A robot's waist is stopped by a lever that slides along a pin and pushes a soft bar through a die. This block holds one end of pin and die on the base. Datum: waist axis, x to the rear, y sideways toward this block, z up from the base's pad.

- Pad: iron 35 mm thick, x 366 to 422 up to y 206; also x 266 to 366 for y 174 to 206.
- Pin: end 25 mm across, 15.5 mm long, axis x 292, z 27; its shoulder stands at y 176.5.
- Die: 34 mm across, 28 mm long, axis x 340, z 27; its 4 mm flange bears at y 177. The bar leaves outward.
- The lever's toe, up to x 379 and z 14, runs to y 162 and must be held down.
- A dog sweeps radius 274 to 340 above z 56.
- Worst blow, outward: 90 kN on the die and 34 kN on the pin's shoulder. Slight yielding is allowed; letting go is not.
- 200 a year.

Two jobs meet here: a wall that takes 124 kN, and a rail that keeps the toe down. I make them one L-shaped piece of 42CrMo4, flame-cut and milled, so no joint lies in the path of the blow.

The end wall is 28 mm thick, from y 177 to 205, which is the die's length. It has a through bore of 34 mm for the die and a blind seat of 25 x 16 mm for the pin. The inner corner has an 11 mm radius. In the worst blow I expect the skin beside the die to yield a little, as allowed.

The rail is 46 mm wide. A rebate 9 mm deep and 14.5 mm high leaves the toe 2 mm at its tip and 0.5 mm above. At 52 mm high, the block passes 4 mm under the dog.

A 20 mm dowel at y 66 can take the whole force. With the 73 kN that the block's turning adds crosswise, it sees 144,000 / 314 = 460 MPa of shear. A second pin at y 186 stops turning, and two M16 screws between them hold against tilt.

The model, in build123d:

```python
"""Stop block, drawn from the brief's datum but with y reversed: it lies at negative y.
Its mirror image, side = 1, holds the pin's other end at positive y."""

import math
from collections import namedtuple
from build123d import *

STOCK = 3
LEAD_IN = 1
EDGE_BREAK = 0.4
CLEARANCE = {3: 3.4, 4: 4.5, 5: 5.5, 6: 6.6, 8: 9, 10: 11, 12: 13.5, 16: 17.5, 20: 22, 24: 25}
COUNTERBORE = {8: 15, 10: 18, 12: 20, 16: 26}
WAIST_BLOCK_H = 52
RAIL_X, RAIL_Y, RAIL_STEP = (372, 418), (12, 205), (48, 26)  # each block is a rail, with a step at its inner end: up to Y, height
END_WALL_X, END_WALL_Y = 270, 177  # from the rail's outer end a wall reaches in under the turntable, and holds pin and die
BLOCK_X, BLOCK_Y, RAIL_SCREWS, RAIL_DOWELS = 397, 126, 56, 120  # the middle of its holes, and their spans
RAIL_DOWEL_D, RAIL_DOWEL_L, RAIL_DOWEL_SUNK = 20, 45, 24
STOP_PIN_X, CRUSH_BAR_X, STOP_AXES_H = 292, 340, 27
STOP_PIN_SEAT = (25, 16)
REBATE = (9, 14.5)
DIE_D = 34
DIE_FLANGE = (42, 4)
FLIP = Rot(180, 0, 0)
Hub = namedtuple("Hub", "x y r")


def polar(r, angle, about=(0, 0)):
    return about[0] + r * math.cos(math.radians(angle)), about[1] + r * math.sin(math.radians(angle))


def up(z):
    return Pos(0, 0, z)


def grid_of(frame, across, along=0):
    """Two or four places about the frame's origin."""
    return [frame * Pos(x, y) for x in sorted({-across / 2, across / 2}) for y in sorted({-along / 2, along / 2})]


def outline(*nodes):
    """A face drawn anticlockwise round hubs, Hub(x, y, r), and through corners, (x, y, blend radius)."""
    legs = []
    for a, b in zip(nodes, nodes[1:] + nodes[:1]):
        ra, rb = (n.r if isinstance(n, Hub) else 0 for n in (a, b))
        outward = math.degrees(math.atan2(b[1] - a[1], b[0] - a[0]) - math.acos((ra - rb) / math.dist(a[:2], b[:2])))
        legs.append([Vector(polar(ra, outward, a)), Vector(polar(rb, outward, b)), Vector(polar(1, outward + 90))])
    for k, node in enumerate(nodes):
        if not isinstance(node, Hub):
            back = node[2] * math.tan(math.radians(legs[k - 1][2].get_angle(legs[k][2])) / 2)
            legs[k - 1][1] -= legs[k - 1][2] * back
            legs[k][0] += legs[k][2] * back
    with BuildSketch() as sketch:
        with BuildLine():
            for k, node in enumerate(nodes):
                if node[2]:
                    TangentArc(legs[k - 1][1], legs[k][0], tangent=legs[k - 1][2])
                Line(legs[k][0], legs[k][1])
        make_face()
    return sketch.face()


def oblong(x0, x1, y0, y1, r):
    return outline((x0, y0, r), (x1, y0, r), (x1, y1, r), (x0, y1, r))


def prism(face, low, high):
    return Solid.extrude(up(low) * face, (0, 0, high - low))


def revolved(*points, nose=0):
    with BuildPart() as solid:
        with BuildSketch(Plane.XZ) as section:
            Polygon(*points, align=None)
            if nose:
                fillet(section.vertices().group_by(Axis.X)[-1].sort_by(Axis.Y)[-1], nose)
        revolve(axis=Axis.Z)
    return solid.part


Cut = namedtuple("Cut", "kind places d depth thread pitch sink length", defaults=[0, 0, 0, 0])


def listed(places):
    return places if isinstance(places, list) else [places]


def strip(places, length, width, above=2 * STOCK):
    return Cut("strip", listed(places), width, above, length=length)


def bored(places, d, depth, lead=LEAD_IN):
    return Cut("bore", listed(places), d, depth, sink=lead)


def drilled(places, d, depth):
    return Cut("drill", listed(places), d, depth)


def reamed(places, d, depth):
    return Cut("ream", listed(places), d, depth, sink=0.5)


def counterbored(places, m, depth, sunk=None):
    return [drilled(places, CLEARANCE[m], depth), Cut("counterbore", listed(places), COUNTERBORE[m], sunk or m + 1)]


def cutter(cut):
    """The room that one feature takes out."""
    r = cut.d / 2
    if cut.kind == "strip":
        return prism(oblong(-cut.length / 2, cut.length / 2, -r, r, 10), 0, cut.depth)
    if cut.kind == "face":
        return revolved((0, 0), (r, 0), (r, cut.depth), (0, cut.depth))
    mouth = [(r, -cut.sink), (r + cut.sink, 0)] if cut.sink else [(r, 0)]
    if cut.kind == "tap":
        core = round(cut.d - cut.pitch + 0.01, 1) / 2
        return revolved((0, -cut.depth), (core, -cut.depth), (core, -cut.thread), (r, -cut.thread), *mouth, (0, 0))
    return revolved((0, -cut.depth), (r, -cut.depth), *mouth, (0, 0))


def machined(blank, cuts):
    with BuildPart() as piece:
        add(blank)
        for kinds in (("face", "strip"), ("bore",), ("counterbore",), ("drill", "ream", "tap")):
            tools = [place * tool for cut in cuts if cut.kind in kinds for tool in [cutter(cut)] for place in cut.places]
            if tools:
                add(tools, mode=Mode.SUBTRACT)
    return piece.part


DIE_START = END_WALL_Y - RAIL_Y[1]


def waist_block_face(side):
    """The block is drawn as it stands on the base's pad."""
    (front, rear), (inner, outer) = RAIL_X, RAIL_Y
    corners = [(front, inner, 2), (rear, inner, 5), (rear, outer, 5), (END_WALL_X, outer, 3), (END_WALL_X, END_WALL_Y, 2), (front, END_WALL_Y, 11)]
    return outline(*[(x, side * y, r) for x, y, r in corners[::side]])


def end_wall_place(x, side):
    """On the end wall's inner face, looking at the other block."""
    return Pos(x, side * END_WALL_Y, STOP_AXES_H) * Rot(90 * side, 0, 0)


def waist_block_cuts(side):
    """The inner dowel takes the blow, the diamond pin its turning, and two screws its tilt."""
    holes, (step_y, step_h), rebate_l = Pos(BLOCK_X, side * BLOCK_Y), RAIL_STEP, END_WALL_Y - DIE_FLANGE[1]
    return [strip(Pos(sum(RAIL_X) / 2, side * step_y / 2, step_h), RAIL_X[1] - RAIL_X[0] + 44, step_y, WAIST_BLOCK_H),
            strip(Pos(RAIL_X[0] + REBATE[0] - 12, side * rebate_l / 2, REBATE[1]) * FLIP, 24, rebate_l, REBATE[1]),
            *counterbored(grid_of(holes * up(WAIST_BLOCK_H), 0, RAIL_SCREWS), 16, WAIST_BLOCK_H + 1),
            reamed(grid_of(holes * FLIP, 0, RAIL_DOWELS), RAIL_DOWEL_D, RAIL_DOWEL_L - RAIL_DOWEL_SUNK + 1),
            bored(end_wall_place(CRUSH_BAR_X, side) * up(DIE_START) * FLIP, DIE_D, 1 - DIE_START, 0.5), reamed(end_wall_place(STOP_PIN_X, side), *STOP_PIN_SEAT)]


side = -1

with BuildPart() as block:
    extrude(waist_block_face(side), WAIST_BLOCK_H)
    chamfer(block.edges().group_by(Axis.Z)[-1], EDGE_BREAK)

result = machined(block.part, waist_block_cuts(side))
```
